A rover's wheel hangs on a round leg that slides up and down. This part guides the leg and joins it to the head above. Datum: the joint face under the head, on the leg's axis.

- Leg 60 diameter; it moves 14 down and 36 up from ride height. It runs in two bushes 60 × 65 × 20 above a wiper 60 × 70 × 7.
- Two studs stick out of the leg, fore and aft, to 36.5 from the axis. They are 20 diameter with flats 15.9 apart, centred 85 below the datum at ride height. They must stop the leg turning and end its droop.
- Head: recess 72 × 2.2 deep, four M6 screws on an 88 circle. The wheel's heading must repeat after dismantling.
- Room: a 72 diameter motor, its axis 80 inboard, rises to 23 below the datum; its brake and encoder, up to 46 diameter, go on to 17 above it; the wheel carrier rises to 143 below. Leave 4 round the body for dirt covers.
- Worst load: 2.2 kN rearward at the wheel, 130 outboard and up to 261 below.
- Greased; soil and rain. Four a year.

Both bush seats must lie on one axis, so the sleeve is turned from 6061-T6 hollow bar. The seats stand as far apart as the room allows, 113 mm between centres. The lower bush then takes 2.2 × 253 / 113 = 4.9 kN, or 4.1 MPa.

The motor's side is 44 mm from the axis. A 75 mm body leaves 6.5 mm, enough for the covers. It widens to a 100 mm flange only at the top, where the slimmer brake passes 7 mm away.

Two milled slots, 16 mm wide, guide the studs. Their lower ends lie 109 mm down, where the studs land at full droop; 5 mm stays free at full bump. The strike twists the leg with 286 N·m, which is 4.2 kN a stud and about 63 MPa on the slot's side. Bending gives about 27 MPa beside the slots.

A 2 mm spigot centres the head and a 5 mm dowel, reamed through both, fixes the heading. An M6 hole between the bushes takes a grease nipple, and a shallow groove keeps the covers in place.

CAD program (FreeCAD, mm):

```python
"""Strut sleeve. z is the height above the floor at ride height: the joint face, the brief's datum, lies at z = 473. x runs fore and aft, y points outboard."""

import math
import FreeCAD as App
import Part
from FreeCAD import Vector

Y, Z = Vector(0, 1, 0), Vector(0, 0, 1)
LEAD_IN = 0.5
LEG_D = 60
SLEEVE_D = 75
SLEEVE_LOW = 335
JOINT_Z = 473
SPIGOT_D = 72
SPIGOT_H = 2
BUSH_D = 65
BUSH_L = 20
BUSH_LOW = 342
WIPER_D, NIPPLE_Z = 70, 450
SLOT_COVER = (350, 460)
STRUT_FLANGE = 100
STRUT_PCD = 88
FLANGE_DOWEL = 5
FLANGE_DOWELS = [(STRUT_PCD / 2, 0)]
STUD_Z = 388
STUD_D = 20
STUD_FLATS = 16
DROOP = 14
BUMP = 36


def polar(r, angle):
    return r * math.cos(math.radians(angle)), r * math.sin(math.radians(angle))


def circle_of(d, count=4, start=45):
    return [polar(d / 2, start + 360 * k / count) for k in range(count)]


def contour(start, steps, inside=False, edge=LEAD_IN):
    """The (r, z) line of a turned face from its steps (diameter, end), with each outer corner chamfered."""
    points, z, way = [], start, -1 if inside else 1
    for k, (d, end) in enumerate(steps):
        rises = [min(edge, (d - steps[j][0]) * way / 2) if 0 <= j < len(steps) else edge for j in (k - 1, k + 1)]
        points += [(d / 2 - way * rises[0], z), (d / 2, z + rises[0])] if rises[0] > 0 else [(d / 2, z)]
        points += [(d / 2, end - rises[1]), (d / 2 - way * rises[1], end)] if rises[1] > 0 else [(d / 2, end)]
        z = end
    return [p for p, before in zip(points, [(-1, 0), *points]) if math.dist(p, before) > 1e-6]


def spin(points):
    wire = Part.makePolygon([Vector(r, 0, z) for r, z in [*points, points[0]]])
    return Part.Face(wire).revolve(Vector(0, 0, 0), Z, 360)


def turned(start, outer, inner):
    return spin(contour(start, outer) + contour(start, inner, True)[::-1])


def holes(d, spots, deep):
    """Holes that start on the joint face and run down."""
    return [Part.makeCylinder(d / 2, deep, Vector(x, y, JOINT_Z), -Z) for x, y in spots]


SLEEVE_TOP = JOINT_Z + SPIGOT_H
SLEEVE = (SLEEVE_LOW, [(SLEEVE_D, JOINT_Z - 10), (STRUT_FLANGE, JOINT_Z), (SPIGOT_D - 0.05, SLEEVE_TOP)], [(WIPER_D, BUSH_LOW), (BUSH_D, BUSH_LOW + BUSH_L), (LEG_D + 2, SLEEVE_TOP - BUSH_L), (BUSH_D, SLEEVE_TOP)])
GUIDE_SLOT = (STUD_Z - STUD_D / 2 - DROOP, STUD_Z + STUD_D / 2 + BUMP + 5, 4.5)  # low end, high end, corner radius
COVER_GROOVE = (SLEEVE_D - 2, SLOT_COVER[0], SLOT_COVER[0] + 4)

part = turned(*SLEEVE)

d, start, end = COVER_GROOVE
part = part.cut(spin([(d / 2, start), (d, start), (d, end), (d / 2, end)]))

low, high, corner = GUIDE_SLOT
slot = Part.makeBox(STRUT_FLANGE, STUD_FLATS, high - low, Vector(-STRUT_FLANGE / 2, -STUD_FLATS / 2, low))
slot = slot.makeFillet(corner, [e for e in slot.Edges if e.BoundBox.XLength > STRUT_FLANGE / 2])
part = part.cut(slot)

for hole in holes(6, circle_of(STRUT_PCD), 10) + holes(FLANGE_DOWEL, FLANGE_DOWELS, 10):
    part = part.cut(hole)

# nipple hole, out through the outboard wall
part = part.cut(Part.makeCylinder(6 / 2, SLEEVE_D / 2 + 1, Z * NIPPLE_Z, Y))

result = part
Part.show(result)
```
